Behind the stator of an 85 mm stepper motor, this part carries the rear bearing and the connector housing. All depths run back from the stator's rear face. The toothed 50 mm bore must be coaxial with a 32 × 10 mm bearing that lies at 2 to 12 mm and slides. Behind it come a 0.5 mm shim and a wave spring, 29.4 mm across, working at 2 mm height with 67 N; a harder push may move the rotor only 0.3 mm. Four M4 tie screws on 45 × 74.4 mm end at 14 mm. A 4 mm pin stands 3 mm out of the stator, 38.5 mm right and 20.5 mm up seen from there. Coil insulation and a circuit board reach 11.6 mm back; the board's 13.8 × 6.4 mm socket, 31.5 mm below the axis and with a 1.2 mm catch on its upper side, must be reachable from behind. The housing, with a sponge gasket squeezed to 0.92 mm, joins at 18.5 mm by four M4 screws on 42 × 60 mm. An earth lug needs an M4 point. The motor's mounting bolts, on a 70 mm square, must be reachable from behind, past this part. While the magnetic rotor is put in, a centre holds its shaft's rear end through the middle of this part. 10,000 a year.

The rear bearing has to slide under its spring and still run true to the stator. Its 32.015 mm seat and the 49.97 mm spigot are therefore turned from the same side. Below the seat, a 30 mm pocket holds the wave spring. The step round that pocket lies 0.3 mm behind the shim, so a hard push lands there before the spring goes flat.

The body is die-cast A380, since 10,000 a year pay for the die and its cores replace most of the milling. The tie screws get a 5 mm plain lead and then 9 mm of thread, over twice their diameter, in blind holes.

On the back, pads 0.92 mm high round the housing screws set the gasket's squeeze. Two side lips locate the housing. A 15.4 × 8.8 mm window lets the socket through with 0.8 mm on either side, and a raised boss carries the earth lug's screw. The corners are recessed over the full depth.

CAD program (CadQuery, mm):

```python
"""Rear shield."""

import math
import cadquery as cq

FRAME = 85
HALF = FRAME / 2
EDGE = 0.3  # chamfer on machined edges
LEAD_IN = 0.5
FLAT_END, NOTCH = 25.1, 28.6
NOTCH_SLOPE = (NOTCH - FLAT_END) / (HALF - NOTCH)
NOTCH_R, LOBE_R = 7, 4
FRONT_L = 15
STACK_L = 64
REAR_L = 18.5
STACK_END = FRONT_L + STACK_L
MOTOR_L = STACK_END + REAR_L
GASKET_GAP = 0.92
STOP_D = 7.6  # pads that take the housing screws' force, set the gaskets' squeeze and, left bare, carry the earth
DRAFT = 0.75
CORE_DRAFT = 2.5
STOCK = 0.5
CAST_R = 1
M4 = 4
M4_CLEAR = 4.5
TIE_GRID = (45, 74.4)
TIE_LEAD, TIE_DEPTH = 5, 16.3  # plain lead and depth of the tapped holes in the rear shield
BOX_GRID = (42, 60)
COIL_ROOM_R, POCKET_OUT, POCKET_SIDE, POCKET_TOP = 38.7, 39.6, 23.2, 17.5
REAR_FLOOR = 4
BOSS_D, RIB_W = 38.4, 4
SPIGOT_D, SPIGOT_BORE, SPIGOT_H, SPIGOT_RELIEF = 49.97, 45.4, 2, 0.4  # a closed ring that centres the shield on all teeth of the stator
BEARING_D = 32
BEARING_W = 10
SEAT_D = BEARING_D + 0.015  # H7
REAR_BEARING_AT = 81  # from the motor's mounting face, as are STACK_END (the stator's rear face) and MOTOR_L
REAR_SEAT_FLOOR, REAR_HOLE_D = 4, 16
SHIM_T = 0.5
WAVE_GAP = MOTOR_L - REAR_SEAT_FLOOR - REAR_BEARING_AT - BEARING_W - SHIM_T
WAVE_POCKET_D, END_PLAY = 30, 0.3  # a push that overcomes the wave washer lands shim and outer ring on the step round its pocket
END_STOP = REAR_SEAT_FLOOR + WAVE_GAP - END_PLAY
STACK_PIN_AT = (-38.5, 20.5)
STACK_PIN_D = 4
STACK_PIN_DEPTH = 4
STACK_PIN_BOSS = 7.6
SCREW_BOSS_D, SCREW_BOSS_H, SCREW_RELIEF_D = 9, 7.8, 5.6
STUD_AT = (26, 15)
STUD_H = 3.5
POLES = 6
WINDOW, WINDOW_Y = (15.4, 8.8), -31.1  # in the rear shield, for the socket
BOX_WALL, BOX_SIDE, BOX_BOSS = 3.6, 22.3, 5.6
LIP_T, LIP_H, LIP_PLAY, LIP_FROM = 2, 2.8, 0.1, 30


def polar(radius, angle):
    return radius * math.cos(math.radians(angle)), radius * math.sin(math.radians(angle))


def turned(point, angle):
    return polar(math.hypot(*point), math.degrees(math.atan2(point[1], point[0])) + angle)


def corners(grid):
    return [(sx * grid[0] / 2, sy * grid[1] / 2) for sx, sy in ((1, 1), (-1, 1), (-1, -1), (1, -1))]


def lean(height, angle):
    return height * math.tan(math.radians(angle))


def upright_edges(part, centre, radius):
    """The upright edges of a part that stand at a radius round a centre."""
    return part.edges("|Z").filter(
        lambda edge: abs(math.dist((edge.Center().x, edge.Center().y), centre) - radius) < 0.01
    )


def rounded_polygon(points):
    """A sketch through (x, y, corner radius) points."""
    outline = cq.Wire.makePolygon([cq.Vector(x, y, 0) for x, y, _ in points], close=True)
    sketch = cq.Sketch().face(outline)
    for x, y, radius in points:
        if radius:
            sketch = sketch.reset().vertices(cq.NearestToPointSelector((x, y, 0))).fillet(radius)
    return sketch.reset()


def half_section(points):
    """The turned form of a half section, through (radius, z) points."""
    return cq.Workplane("XZ").polyline(points).close().revolve(360, (0, 0, 0), (0, 1, 0))


def tapered(outline, z, height, angle):
    """A prism that has the outline's size at z and narrows by the draft angle over height, up or down."""
    near = outline(0).translate(cq.Vector(0, 0, z))
    far = outline(lean(abs(height), angle)).translate(cq.Vector(0, 0, z + height))
    return cq.Solid.makeLoft([near, far], True)


def drilled(diameter, depth):
    """The room of a blind hole that runs from z = 0 down to depth and ends in a 140 degree point."""
    radius = diameter / 2
    return half_section([(0, 0), (0, -depth - lean(radius, 20)), (radius, -depth), (radius, 0)])


def body_outline():
    corner = [(HALF, FLAT_END, LOBE_R), (NOTCH, NOTCH, NOTCH_R), (FLAT_END, HALF, LOBE_R)]
    return rounded_polygon([(*turned((x, y), angle), r) for angle in range(0, 360, 90) for x, y, r in corner])


def box_room(inset):
    """Inside of the rear housing's side pocket at +x, as (x, y, corner radius) points."""
    wall, side = HALF - BOX_WALL - inset, BOX_SIDE - inset
    boss_y = BOX_GRID[1] / 2 - BOX_BOSS - inset
    end = side + (wall - LIP_FROM) * (boss_y - side) / (wall - NOTCH)
    radius = max(3.5 - inset, 1.5)
    return [(LIP_FROM, -end, 0), (wall, -side, radius), (wall, side, radius), (LIP_FROM, end, 0)]


def lip():
    """A lip under z = 0 that locates in the housing's side pocket at +x."""
    outline = rounded_polygon(box_room(LIP_PLAY) + box_room(LIP_PLAY + LIP_T)[::-1])
    return cq.Workplane().placeSketch(outline).extrude(-LIP_H, taper=2 * CORE_DRAFT)


def gasket_stops():
    """A pad under z = 0 round each housing screw."""
    return cq.Workplane().rarray(*BOX_GRID, 2, 2).circle(STOP_D / 2).extrude(-GASKET_GAP, taper=2 * CORE_DRAFT)


def coil_room(floor, top, pin):
    """The cored room for the coil ends, with a pocket behind each flat side, round the bearing boss and the stack pin's boss."""

    def mouth(inset):
        radius, boss, out = COIL_ROOM_R - inset, STACK_PIN_BOSS / 2 + inset, POCKET_OUT - inset
        inner = NOTCH - 4
        side, wide = [
            POCKET_SIDE + (POCKET_OUT - x) * NOTCH_SLOPE - inset * math.hypot(1, NOTCH_SLOPE) for x in (out, inner)
        ]
        side_pockets = (
            cq.Workplane()
            .polyline([(out, -side), (out, side), (inner, wide), (-inner, wide),
                       (-out, side), (-out, -side), (-inner, -wide), (inner, -wide)])
            .close()
            .extrude(1)
            .edges("|Z and (>X or <X)")
            .fillet(2 - inset)
        )
        top_pockets = (
            cq.Workplane().rect(2 * (POCKET_TOP - inset), 2 * out).extrude(1).edges("|Z").fillet(2 - inset)
        )
        plate = cq.Workplane().circle(radius).extrude(1).union(side_pockets).union(top_pockets)
        plate = upright_edges(plate, (0, 0), radius).fillet(2 + inset)
        plate = plate.cut(cq.Workplane().moveTo(*pin).circle(boss).extrude(1))
        plate = upright_edges(plate, pin, boss).fillet(1.8 - inset)
        return plate.faces("<Z").wires().val()

    return (
        cq.Workplane(obj=tapered(mouth, top, floor - top, CORE_DRAFT))
        .cut(bearing_boss(floor, top + SPIGOT_H))
        .faces("<Z")
        .edges()
        .fillet(CAST_R)
    )


def bearing_boss(floor, top):
    """The boss for a bearing and the spigot ring round it, tied by one rib toward each stator pole."""
    slope = lean(top - floor, CORE_DRAFT)

    def pocket(inset):
        outer, inner = SPIGOT_BORE / 2 - slope - inset, BOSS_D / 2 + inset
        outer_end, inner_end = [
            180 / POLES - math.degrees(math.asin((RIB_W / 2 + inset) / radius)) for radius in (outer, inner)
        ]
        wire = (
            cq.Workplane()
            .moveTo(*polar(outer, -outer_end))
            .threePointArc((outer, 0), polar(outer, outer_end))
            .lineTo(*polar(inner, inner_end))
            .threePointArc((inner, 0), polar(inner, -inner_end))
            .close()
            .val()
        )
        return wire.fillet2D(1.2 - inset, wire.Vertices())

    boss = (
        cq.Workplane("XY", origin=(0, 0, floor))
        .circle(SPIGOT_D / 2 + 0.3 + slope)
        .extrude(top - floor, taper=CORE_DRAFT)
    )
    room = tapered(pocket, floor, top - floor, -CORE_DRAFT)
    for i in range(POLES):
        boss = boss.cut(room.rotate(cq.Vector(0, 0, 0), cq.Vector(0, 0, 1), (i + 0.5) * 360 / POLES))
    return boss


def register_cut(joint):
    """What the lathe takes off the stator side: the joint face and the spigot."""
    tip, spigot, root = joint + SPIGOT_H, SPIGOT_D / 2, joint - SPIGOT_RELIEF
    return half_section([(0, tip), (spigot - LEAD_IN, tip), (spigot, tip - LEAD_IN), (spigot, root), (spigot + 3, root),
                         (spigot + 3, joint), (FRAME, joint), (FRAME, tip + 2), (0, tip + 2)])


def seat_cut(floor, top):
    """The bored bearing seat with its lead-in, the wave washer's pocket and the hole behind them."""
    seat, pocket, hole = SEAT_D / 2, WAVE_POCKET_D / 2, REAR_HOLE_D / 2
    return half_section([(0, -1), (hole, -1), (hole, REAR_SEAT_FLOOR), (pocket, REAR_SEAT_FLOOR), (pocket, floor),
                         (seat, floor), (seat, top - LEAD_IN), (seat + LEAD_IN, top), (0, top)])


def stack_pin_hole():
    """The room of the stack pin's hole under z = 0, with its lead-in."""
    radius = STACK_PIN_D / 2
    return half_section([(0, 0), (0, -STACK_PIN_DEPTH - lean(radius, 20)), (radius, -STACK_PIN_DEPTH),
                         (radius, -EDGE), (radius + EDGE, 0)])


REAR_PIN_AT = (-STACK_PIN_AT[0], STACK_PIN_AT[1])


def rear_shield_casting():
    """Its back is z = 0, and z runs toward the stator."""
    joint, top = REAR_L + STOCK, REAR_L + SPIGOT_H + STOCK
    casting = (
        cq.Workplane()
        .placeSketch(body_outline())
        .extrude(joint, taper=DRAFT)
        .cut(coil_room(REAR_FLOOR, joint, REAR_PIN_AT))
        .union(bearing_boss(REAR_FLOOR, top))
    )
    # Bosses for the housing screws, with room for the tap behind them
    screw_bosses = (
        cq.Workplane("XY", origin=(0, 0, 1))
        .rarray(*BOX_GRID, 2, 2)
        .circle(SCREW_BOSS_D / 2)
        .extrude(SCREW_BOSS_H - 1, taper=CORE_DRAFT)
    )
    screw_reliefs = (
        cq.Workplane("XY", origin=(0, 0, SCREW_BOSS_H))
        .rarray(*BOX_GRID, 2, 2)
        .circle(SCREW_RELIEF_D / 2)
        .extrude(joint - SCREW_BOSS_H, taper=-CORE_DRAFT)
    )
    casting = casting.union(screw_bosses).cut(screw_reliefs)
    # Lips and stops for the housing, and the boss of the inner earth point
    stud_boss = cq.Workplane().moveTo(*STUD_AT).circle(SCREW_BOSS_D / 2 + 0.5).extrude(-STUD_H, taper=2 * CORE_DRAFT)
    casting = (
        casting.union(lip())
        .union(lip().rotate((0, 0, 0), (0, 0, 1), 180))
        .union(gasket_stops())
        .union(stud_boss)
    )
    # Cored hole: the socket's window
    window = (
        cq.Workplane("XY", origin=(0, WINDOW_Y, 0))
        .placeSketch(cq.Sketch().rect(*WINDOW).vertices().fillet(1.5).reset())
        .extrude(REAR_FLOOR + CAST_R, taper=-2 * CORE_DRAFT)
    )
    return casting.cut(window)


shield = (
    rear_shield_casting()
    .cut(register_cut(REAR_L))
    .cut(seat_cut(END_STOP, REAR_L + SPIGOT_H))
    .cut(stack_pin_hole().translate((*REAR_PIN_AT, REAR_L)))
)
for x, y in corners(TIE_GRID):
    shield = shield.cut(drilled(M4_CLEAR, TIE_LEAD).translate((x, y, REAR_L)))
    shield = shield.cut(drilled(M4, TIE_DEPTH).translate((x, y, REAR_L)))
shield = shield.cut(
    cq.Workplane().pushPoints(corners(BOX_GRID) + [STUD_AT]).circle(M4 / 2).extrude(SCREW_BOSS_H + 0.5, both=True)
)

result = shield
```
